Please design the longitudinal beam that carries the deck of a 3 t rail cart between its front and rear wheels. One sits above each rail.

Measure from the front axle and the rail top. The rear axle is 4890 mm back. At both axles a bearing pad reaches 140 mm toward the beam, and a 6 mm closing plate goes on each beam end. Two wheel cheeks, with inner faces 120 mm apart, run 440 mm from each axle and grip the beam's sides. The deck's underside is at 240 mm and rests on the beam. The beam may not hang lower than 40 mm.

Worst load is 30 kN at mid-span, plus 12 kN spread along the length. It works indoors, with dust and floor washing. We need 120 a year.

The cheeks fix the width at 120 mm, and the room under the deck allows up to 200 mm of depth. Rectangular tube gives flat sides to weld the cheeks to and resists twist when the load is off centre, so I saw it from S355 hollow section, 180 x 120 x 12. Its underside is then at 60 mm.

Taking the axles as supports, the moment is 30 x 4.89 / 4 + 12 x 4.89 / 8 = 44 kN m. With rounded corners the section modulus is 279 cm³, so the stress is 158 MPa, less than half the yield. An 8 mm wall would also hold, at about 210 MPa, but the beam alone would sag some 23 mm instead of 17.

The length is 4570 mm, so each end stops 160 mm from its axle. With the closing plate on, 14 mm remains to the bearing pad. Both ends are square cuts, and there are no holes. Paint goes on after welding.

CAD program (OpenSCAD, mm):

```openscad
// Main beam.
//
// z runs rearward from the beam's front end, 160 behind the front axle; y runs up from its mid-depth, 150 above the rail top.

$fn = 96;

BEAM_W = 120;
BEAM_D = 180;
BEAM_T = 12;
AXLE_Y = [450, 5340];  // front and rear axle, from the cart's front end
WHEEL_ROOM = 160;
MAIN_BEAM_L = AXLE_Y[1] - AXLE_Y[0] - 2 * WHEEL_ROOM;

module rounded_rectangle(w, d, r) {
    offset(r = r)
        square([w - 2 * r, d - 2 * r], center = true);
}

module tube(w, d, t, length) {
    linear_extrude(height = length)
        difference() {
            rounded_rectangle(w, d, 2 * t);
            rounded_rectangle(w - 2 * t, d - 2 * t, t);
        }
}

tube(BEAM_W, BEAM_D, BEAM_T, MAIN_BEAM_L);
```
